- Outboard half of a 1,200 mm lake drone hull. It meets its other half on the centre plane.
- Datum: foot of the stem, keel, centre plane. Deck 240 mm up at the bow, 263 at the stern.
- A thruster duct, 84 mm across, starts near 1,140 aft with its axis 45 up. It hangs under the stern from a pad that needs a 22 x 52 slot across the seam at 1,140.
- Hatch: 74 x 274 opening across the seam at 715.
- Cross tubes, 190 up: holes of 13 mm at about 342 aft, and of 18 mm at 483 and 959, their axes turned 1.9° aft.
- Seam frames 10 mm wide. Bulkheads 3 mm thick at 555 and 858, with central tongues 28 wide.
- The hull floats 12 kg and rests on its keel seam.
- Fresh water, full sun. 12 a year, with little tooling money.

Twelve a year won't pay for a metal mould, so I form the shell from ASA sheet, which stands the sun. The mould shapes the outside, the only exact face. Deck, keel and ends fall away by 1° for release, and the main edges have a 10 mm radius so the sheet doesn't thin sharply.

The wall is 3 mm on average. Forming stretches the sheet to about 1.5 times its area, so it starts about 4.5 mm thick; 3 mm sheet would end near 2 mm, too thin for the rebate. Around the rim I mill a rebate 5.2 mm deep that leaves 2.5 mm, so half of each 10 mm frame seats at a known distance from the outside. At the bulkheads it deepens to 14.2 mm for half a 28 mm tongue.

The half breadth grows to about 74 mm for buoyancy. From 865 mm aft the lower part narrows by up to 42 mm and ends at 1,098, which feeds water to the duct. Above it the hull runs on as an overhang 100 mm above the keel. The openings and tube holes are cut after forming.

CAD program (build123d, mm):

```python
"""Port outer shell. x runs outboard from the seam, y aft, z up.

The bridge joins the craft's two hulls, and its leg bolts run through the front and rear cross tubes.
Its sizes, and the points from pin(), count x from the craft's middle, 360 inboard of the seam.
"""

import functools
import math
from build123d import *

LENGTH = 1200
HULL_X = 360  # centre plane of each hull
WALL = 3
DRAFT = 1  # deck, keel and ends fall away from the seam
DECK_BOW, SHEER = 240, 1.1  # the deck's height at the bow, and its rise aft in degrees
STEM_RAKE, TRANSOM_RAKE, STEM_FOOT = 8.5, 3, -2
EDGE_R, LEDGE_R, COVE_R = 10, 6, 1
SIDE_TOP = 250  # height at which the sides stand upright
LINES = [(0, 10, 13), (200, 33, 31), (400, 53, 47), (600, 67, 58), (800, 74, 63), (1000, 71, 60), (1200, 62, 52)]  # y, half breadth at the top, at the keel
OVERHANG = 100  # underside of the stern
SKEG_FROM, SKEG_END, SKEG_CUT = 865, 1098, 42
RIM_WALL, REBATE = 2.5, 5.2  # a rebate milled inside each shell's rim seats the frames
TONGUE_SEAT = (4, 14.2)
BULKHEAD_T, BAY_FROM, BAY_TO = 3, 558, 858  # battery bay
SOCKET_AT, VENT_AT = (830, 195), (760, 224)  # y, z on the inboard side
FITTING_HOLE = 12.5  # for M12 fittings
PAD_SLOT_W, PAD_SLOT_L = 22, 52  # across the seam
HATCH_Y = 715
OPENING_L, OPENING_W, OPENING_R = 274, 74, 3
BRIDGE_Y = 715
BRIDGE_TOP = 308
BRIDGE_HALF, TOE = 241, 1.9  # half width of the top at mid-length; the folds close in aft with the hulls
SHOULDER = 38
PIN_U, PIN_Z, SPARE_U = 238, 190, -378  # leg bolts from mid-length, their height, the capped third station
POSTS = {0: (20, 13, 9), -1: (28, 18, 14.25), 1: (28, 18, 14.25)}  # spare, front, rear: diameter, hole in the skins, bore
THRUSTER_Y = 1100
FLANGE_FROM = 2
FLANGE_TO = 78


def tan(degrees):
    return math.tan(math.radians(degrees))


def at(point, axis=(0, 0, 1), across=None):
    """The place whose z points along axis."""
    return Location(Plane(origin=point, x_dir=across, z_dir=axis))


def outline(points, plane=Plane.XZ, radius=0):
    """A closed polygon, its corners rounded if a radius is given."""
    with BuildSketch(plane) as sketch:
        with BuildLine():
            Polyline(*points, close=True)
        make_face()
        if radius:
            fillet(sketch.vertices(), radius)
    return sketch.sketch


def breadth(y, z):
    """Half breadth of a hull: a fair curve through LINES, tucked in toward the keel."""
    top, keel = (sum(row[k] * math.prod((y - o[0]) / (row[0] - o[0]) for o in LINES if o is not row) for row in LINES) for k in (1, 2))
    return top - (top - keel) * (1 - z / SIDE_TOP) ** 2


def skeg(y, z):
    """Half breadth under the overhang, where the hull narrows toward the thruster."""
    run = (y - SKEG_FROM) / (SKEG_END - SKEG_FROM)
    return breadth(y, z) - SKEG_CUT * (2 * run + run ** 2) / 3


def deck(y):
    return DECK_BOW + y * tan(SHEER)


def normal(y, z, hand):
    """Outward normal of a hull's +x (hand 1) or -x side."""
    return Vector(hand, breadth(y - 0.5, z) - breadth(y + 0.5, z), breadth(y, z - 0.5) - breadth(y, z + 0.5)).normalized()


def profile(inset):
    """Corners of the side view, inset all round: forefoot, heel of the transom, its top, stemhead."""
    def stem(z):
        return STEM_FOOT + z * tan(STEM_RAKE) + inset / math.cos(math.radians(STEM_RAKE))

    def transom(z):
        return LENGTH - (deck(LENGTH) - z) * tan(TRANSOM_RAKE) - inset

    head, tail = deck(stem(DECK_BOW)) - inset, deck(LENGTH) - inset
    return [(stem(inset), inset), (transom(inset), inset), (transom(tail), deck(transom(tail)) - inset), (stem(head), deck(stem(head)) - inset)]


def rebate_outline():
    """The wall of the rebate in a shell's rim: x aft, y up."""
    foot, heel, tail, head = profile(RIM_WALL)
    step, ledge = SKEG_END - RIM_WALL, OVERHANG + RIM_WALL
    points = [foot, (step, RIM_WALL), (step, ledge), (heel[0] + OVERHANG * tan(TRANSOM_RAKE), ledge), tail, head]
    with BuildSketch() as sketch:
        Polygon(*points, align=None)
        for point, radius in zip(points, (EDGE_R, EDGE_R, 2 * RIM_WALL, LEDGE_R, EDGE_R, EDGE_R)):
            fillet(sketch.vertices().sort_by_distance(point)[0], radius - RIM_WALL)
    return sketch.sketch


def flank(half_breadth, y0, y1, z1, inset, back):
    """A solid lofted through three waterlines."""
    stations = [y0 + (y1 - y0) * k / 12 for k in range(13)]
    with BuildPart() as part:
        for z in (-10, (z1 - 10) / 2, z1):
            with BuildSketch(Plane.XY.offset(z)):
                with BuildLine():
                    points = [(half_breadth(y, z) - inset, y) for y in stations]
                    add(Edge.make_spline(points, parameters=stations))
                    Polyline(points[-1], (back, y1), (back, y0), points[0])
                make_face()
        loft()
    return part.part


def drafted(side_view):
    """A prism across the hull; side_view gives its corners from how far the draft has moved them."""
    with BuildPart() as part:
        loft([outline(side_view(x * tan(DRAFT)), Plane.YZ.offset(x)) for x in (-10, 90)], ruled=True)
    return part.part


@functools.cache
def hull_body(inset):
    """The +x half of a hull as a solid that runs 10 past the seam: its skin, or the room inset from it."""
    def on_ledge(edge):
        box = edge.bounding_box()
        return box.max.X > -5 and abs(box.min.Z - OVERHANG - inset) < 2 and box.size.Z < 3

    def on_knuckle(edge):
        return abs(edge.center().Y - SKEG_FROM) < 5 and edge.bounding_box().size.Y < 10

    ahead, astern = SKEG_FROM - 40, LENGTH + 30
    with BuildPart() as fin:
        add(flank(skeg, ahead - 20, SKEG_END + 15, OVERHANG + 27, inset, -30))
        add(drafted(lambda d: [(ahead - 30, -20), (SKEG_END - inset - d, -20), (SKEG_END - inset - d, SIDE_TOP), (ahead - 30, SIDE_TOP)]), mode=Mode.INTERSECT)
    with BuildPart() as step:
        add(drafted(lambda d: [(ahead, -5), (astern, -5), (astern, OVERHANG + inset + d), (ahead, OVERHANG + inset + d)]))
        add(fin.part, mode=Mode.SUBTRACT)
    with BuildPart() as body:
        add(flank(breadth, -20, LENGTH + 20, SIDE_TOP + 30, inset, -20))
        add(drafted(lambda d: profile(inset + d)), mode=Mode.INTERSECT)
        add(step.part, mode=Mode.SUBTRACT)
        fillet([e for e in body.edges() if e.bounding_box().max.X > -5 and not on_ledge(e) and not on_knuckle(e)], EDGE_R - inset)
        fillet([e for e in body.edges() if on_ledge(e) and (e.center().Y > LENGTH - 20 or e.center().X > 60)], LEDGE_R - inset)
        fillet([e for e in body.edges() if on_ledge(e) and e.center().Y < SKEG_END + 5 and e.center().X < skeg(e.center().Y, OVERHANG) - inset + 4], max(COVE_R, inset))
    return body.part


FOLD = Location((BRIDGE_HALF, BRIDGE_Y, BRIDGE_TOP), (0, 0, TOE))  # port fold of the bridge: x outboard, y along the fold
HATCH = Location((0, HATCH_Y, deck(HATCH_Y)), (SHEER, 0, 0))
PAD = Location((0, THRUSTER_Y + (FLANGE_FROM + FLANGE_TO) / 2, OVERHANG))
TONGUE_SEATS = [place for y in (BAY_FROM - BULKHEAD_T / 2, BAY_TO + BULKHEAD_T / 2)  # in the side view, y pointing into the hull
                for place in (Location((y, RIM_WALL)), Location((y, deck(y) - RIM_WALL), 180 + SHEER))]
PIN_WAY = Vector(1, tan(TOE), 0).normalized()


def pin(end):
    """On the port side's front (-1) or rear (1) leg bolt, or its spare station (0): the leg's outer face and the hull's inboard and outboard skin."""
    points = [(FOLD * Location((SHOULDER, end * PIN_U if end else SPARE_U, PIN_Z - BRIDGE_TOP))).position]
    for hand in (-1, 1):
        point = points[0]
        for _ in range(5):
            point += PIN_WAY * (HULL_X + hand * breadth(point.Y, PIN_Z) - point.X)
        points.append(point)
    return points


def shell_holes(outboard):
    """Mouth, outward axis and diameter of each hole in the side of a +x shell."""
    hand = 1 if outboard else -1
    mouths = {end: pin(end)[2 if outboard else 1] for end in POSTS}
    holes = [(Vector(hand * (p.X - HULL_X), p.Y, p.Z), Vector(PIN_WAY.X, hand * PIN_WAY.Y, 0), POSTS[end][1]) for end, p in mouths.items()]
    fittings = [] if outboard else [SOCKET_AT, VENT_AT]
    return holes + [(Vector(breadth(y, z), y, z), normal(y, z, 1), FITTING_HOLE) for y, z in fittings]


@functools.cache
def bare_shell():
    """The +x half of a hull, rebated, and trimmed for the hatch and the thruster pad."""
    skin, room = hull_body(0), hull_body(WALL)
    with BuildPart() as part:
        add(skin)
        add(room, mode=Mode.SUBTRACT)
        split(bisect_by=Plane.YZ)
        with BuildSketch(Plane(HATCH)):
            RectangleRounded(OPENING_W, OPENING_L, OPENING_R)
        extrude(amount=10, both=True, mode=Mode.SUBTRACT)
        with BuildSketch(Plane(PAD)):
            RectangleRounded(PAD_SLOT_W, PAD_SLOT_L, OPENING_R)
        extrude(amount=2 * WALL, both=True, mode=Mode.SUBTRACT)
        with BuildSketch(Plane.YZ):
            with Locations(*[place * Pos(0, 3) for place in TONGUE_SEATS]):
                SlotCenterToCenter(TONGUE_SEAT[0], 6)
        extrude(amount=TONGUE_SEAT[1], both=True, mode=Mode.SUBTRACT)
        extrude(Plane.YZ * rebate_outline(), amount=REBATE, both=True, mode=Mode.SUBTRACT)
    return part.part


@functools.cache
def shell(outboard, hand=1):
    """One half of a hull: hand 1 lies on the +x side of its seam."""
    source = bare_shell() if hand > 0 else shell(outboard)
    with BuildPart() as part:
        if hand < 0:
            mirror(source, about=Plane.YZ)
        else:
            add(source)
            for mouth, axis, d in shell_holes(outboard):
                with Locations(at(mouth, axis)):
                    Cylinder(d / 2, 4 * WALL, mode=Mode.SUBTRACT)
    return part.part


result = shell(True)
```
